Two rows of three planets roll inside this part, which also forms the outer wall of the gearbox between a front cap and a rear plate 23.5 mm apart. Measured from the rear plate, the rows run at 1.75 to 6.55 mm and 9.85 to 14.65 mm; every planet has 14 teeth of module 0.5, 20 degrees, profile shift 0.25, on a 16 mm circle, and loads a tooth with up to 104 N. Spigots of 22.46 mm enter 4 mm at the front and 1.3 mm at the rear, M2.5 screws reach in 4.9 mm at the front on a 28 mm circle and 4.2 mm at the rear on a 30 mm circle, four each at 0, 90, 180 and 270 degrees, screw heads outside leave a 37 mm round free, and 10,000 are needed a year for dry indoor use.

The planets' pitch radius is 3.5 mm and their centres lie at 8 mm, so the ring's pitch radius is 11.5 mm: 46 teeth. Both rows have the same data. One broach therefore cuts the teeth right through, and the tooth tips, at 22.5 mm, also centre both spigots.

The part is turned from quenched and tempered 42CrMo4 tube. It is strong before broaching, so no later hardening distorts the teeth. Nickel protects the outside, which is the visible wall.

At 36 mm outside it stays within the free round. The rear holes run beside a planet row; on their 30 mm circle they leave 1.55 mm behind the tooth roots. The front holes lie closer, with at least 0.55 mm, but end 5.8 mm deep, about 3 mm before the nearest planets. The teeth are turned a quarter pitch, so no hole is centred behind a tooth gap.

The part in build123d (millimetres):

```python
"""Ring gear. Z = 0 lies on the rear plate, and Z points to the front cap."""

import math
from build123d import *

EDGE = 0.3
M25 = 2.5
MODULE, PRESSURE_ANGLE = 0.5, 20.0
RING_TEETH = 46
PLANET_SHIFT = 0.25
BACKLASH = 0.05  # in each mesh
RING_TIP_D, RING_ROOT_D = 22.5, 24.4
ROOT_ROUND = 0.12  # twice the height of the rounded floor of this ring's tooth gaps
GEARBOX_D = 36.0
RING_L = 23.5
MOUNT_CIRCLE = 28.0
RING_PHASE = 90 / RING_TEETH  # keeps the screw holes off the tooth gaps
RING_THREAD = 5.8  # blind, at both ends; the cap screws' holes stop short of the planets' tracks
RING_SCREW_CIRCLE = 30.0
UP = (Align.CENTER, Align.CENTER, Align.MIN)


def polar(radius, angle):
    return radius * math.cos(math.radians(angle)), radius * math.sin(math.radians(angle))


def ring_of(diameter, count, start=0.0):
    return [polar(diameter / 2, start + k * 360 / count) for k in range(count)]


CAP_SCREW_SPOTS = ring_of(MOUNT_CIRCLE, 4)
RING_SCREW_SPOTS = ring_of(RING_SCREW_CIRCLE, 4)


def half_tooth(teeth, shift, radius, extra):
    """Half the angle that an involute tooth spans at that radius; extra thickens it on the pitch circle."""
    pressure, pitch_r = math.radians(PRESSURE_ANGLE), MODULE * teeth / 2
    thickness = MODULE * (math.pi / 2 + 2 * shift * math.tan(pressure)) + extra
    roll = math.acos(min(1.0, pitch_r * math.cos(pressure) / radius))
    return math.degrees(thickness / (2 * pitch_r) + math.tan(pressure) - pressure - math.tan(roll) + roll)


def gear_sketch(teeth, shift, inner_d, outer_d, internal=False, extra=-BACKLASH / 2):
    """Involute teeth with one on +X. For an internal gear it is the opening, with a gap on +X."""
    low = inner_d / 2 + (0 if internal else ROOT_ROUND)
    high = outer_d / 2 - (ROOT_ROUND / 2 if internal else 0)
    start = max(low, MODULE * teeth / 2 * math.cos(math.radians(PRESSURE_ANGLE)))
    flank = [(r, half_tooth(teeth, shift, r, extra)) for r in (start + (high - start) * f for f in (0, 0.15, 0.5, 1))]
    foot, tip, pitch = flank[0][1], flank[-1][1], 360 / teeth
    with BuildSketch() as sketch:
        with BuildLine():
            for middle in (k * pitch for k in range(teeth)):
                for side in (-1, 1):
                    Spline([polar(r, middle + side * half) for r, half in flank])
                    if start > low:
                        Line(polar(low, middle + side * foot), polar(start, middle + side * foot))
                ThreePointArc(polar(high, middle - tip), polar(outer_d / 2, middle), polar(high, middle + tip))
                ThreePointArc(polar(low, middle + foot), polar(inner_d / 2, middle + pitch / 2), polar(low, middle + pitch - foot))
        make_face()
    return sketch.sketch


def ring_opening():
    return gear_sketch(RING_TEETH, PLANET_SHIFT, RING_TIP_D, RING_ROOT_D, internal=True, extra=BACKLASH / 2).rotate(Axis.Z, RING_PHASE)


with BuildPart() as part:
    Cylinder(GEARBOX_D / 2, RING_L, align=UP)
    Hole(RING_TIP_D / 2)
    chamfer(part.edges().filter_by(GeomType.CIRCLE), EDGE)
    extrude(ring_opening(), RING_L, dir=(0, 0, 1), mode=Mode.SUBTRACT)
    with Locations(*[(x, y, RING_L) for x, y in CAP_SCREW_SPOTS], *RING_SCREW_SPOTS):
        Hole(M25 / 2, RING_THREAD)

result = part.part
```
